This piece passes a winch motor's torque to its spool while tolerating shafts slightly out of line.

- Datum: the motor's flat rotating face, on the axis; z toward the spool.
- Motor: two pins, 5 mm in diameter and 6 mm long, stand on that face 24 mm apart. M3 screws with 5.7 mm heads hold them.
- Rubber bushes for the pins are supplied: 9 mm outside, 5 mm bore, 5 mm long.
- Spool: a 6 mm shaft whose end lies at z 1. It has two flats at 90° to each other, each 2.5 mm from the axis and 6.5 mm long. The pins lie at 45° to them.
- A fixed side plate begins at z 10.
- Torque: 1.0 N m continuous, 2.4 peak, both ways; up to 1,600 rpm.
- It must come off the shaft for service.
- 100 a year.

There are only 10 mm between motor and side plate, so the coupler is a disc with a short hub, 8.5 mm long in all. It leaves 0.5 mm to the motor and 1 mm to the plate.

At peak torque each pin carries 2.4 N m / 24 mm = 100 N. On a bush 5 mm long that is 4 MPa, and 1.7 MPa in steady lifting. The bushes sit in plain 9 mm holes through the 6 mm disc. A 38 mm diameter leaves 2.5 mm of rim outside them, and the 14 mm hub clears them by 0.5 mm.

I turn it from 6061, and ream the bore in the same chucking so that the disc runs true. Two M3 set screws bear on the shaft's flats. Their threads end 10 mm from the axis, and a wider hole leads on to the rim, so short screws do and the coupler can be freed. These screws carry all the torque, so the joint must be tested at 2.4 N m.

The part in FreeCAD (millimetres):

```python
"""Coupler. Sits on the spool's journal. Two pins on the motor drive it through rubber bushes, which take up what the shafts are out of line.
z = 0 is the disc's face toward the motor, 0.5 mm from the motor's own face; z points toward the spool."""

import FreeCAD as App
import Part
from FreeCAD import Vector

M3_CLEAR = 3.4
JOURNAL = 6
WINCH_PINS = 24
COUPLER_D = 38
COUPLER_T = 6
COUPLER_HUB = 14
COUPLER_L = 8.5
COUPLER_TAP = 10
BUSH_D = 9
SLIP = 0.03
X, Y, Z = Vector(1, 0, 0), Vector(0, 1, 0), Vector(0, 0, 1)


def peg(start, way, d, length):
    """A round boss, or a hole, from start."""
    return Part.makeCylinder(d / 2, length, start, way)


def socket(mouth, way, d, depth, lead_in=0.5):
    """A hole with a lead-in chamfer."""
    cone = Part.makeCone(d / 2 + lead_in, d / 2, lead_in, mouth, way)
    return peg(mouth, way, d, depth).fuse(cone)


def polygon(points):
    corners = [Vector(x, 0, z) for x, z in points]
    return Part.Face(Part.makePolygon(corners + corners[:1]))


FLAT_WAYS = (X * -1, Y)
COUPLER_TURN = 45
COUPLER_BOLTS = [App.Rotation(Z, COUPLER_TURN).multVec(Vector(s * WINCH_PINS / 2, 0, 0)) for s in (1, -1)]
COUPLER_PROFILE = [(COUPLER_HUB / 2 - 0.4, COUPLER_L), (COUPLER_HUB / 2, COUPLER_L - 0.4), (COUPLER_HUB / 2, COUPLER_T), (COUPLER_D / 2, COUPLER_T), (COUPLER_D / 2, 0)]

piece = polygon([(0, COUPLER_L), *COUPLER_PROFILE, (0, 0)]).revolve(Vector(0, 0, 0), Z, 360)
piece = piece.cut(socket(Z * COUPLER_L, Z * -1, JOURNAL + SLIP, COUPLER_L, 0.3))
for bolt in COUPLER_BOLTS:
    piece = piece.cut(peg(bolt, Z, BUSH_D, COUPLER_L))
for way in FLAT_WAYS:
    middle = Z * (COUPLER_T / 2)
    piece = piece.cut(peg(middle, way, 3, COUPLER_TAP))
    piece = piece.cut(peg(middle + way * COUPLER_TAP, way, M3_CLEAR, COUPLER_D))

result = piece
Part.show(result)
```
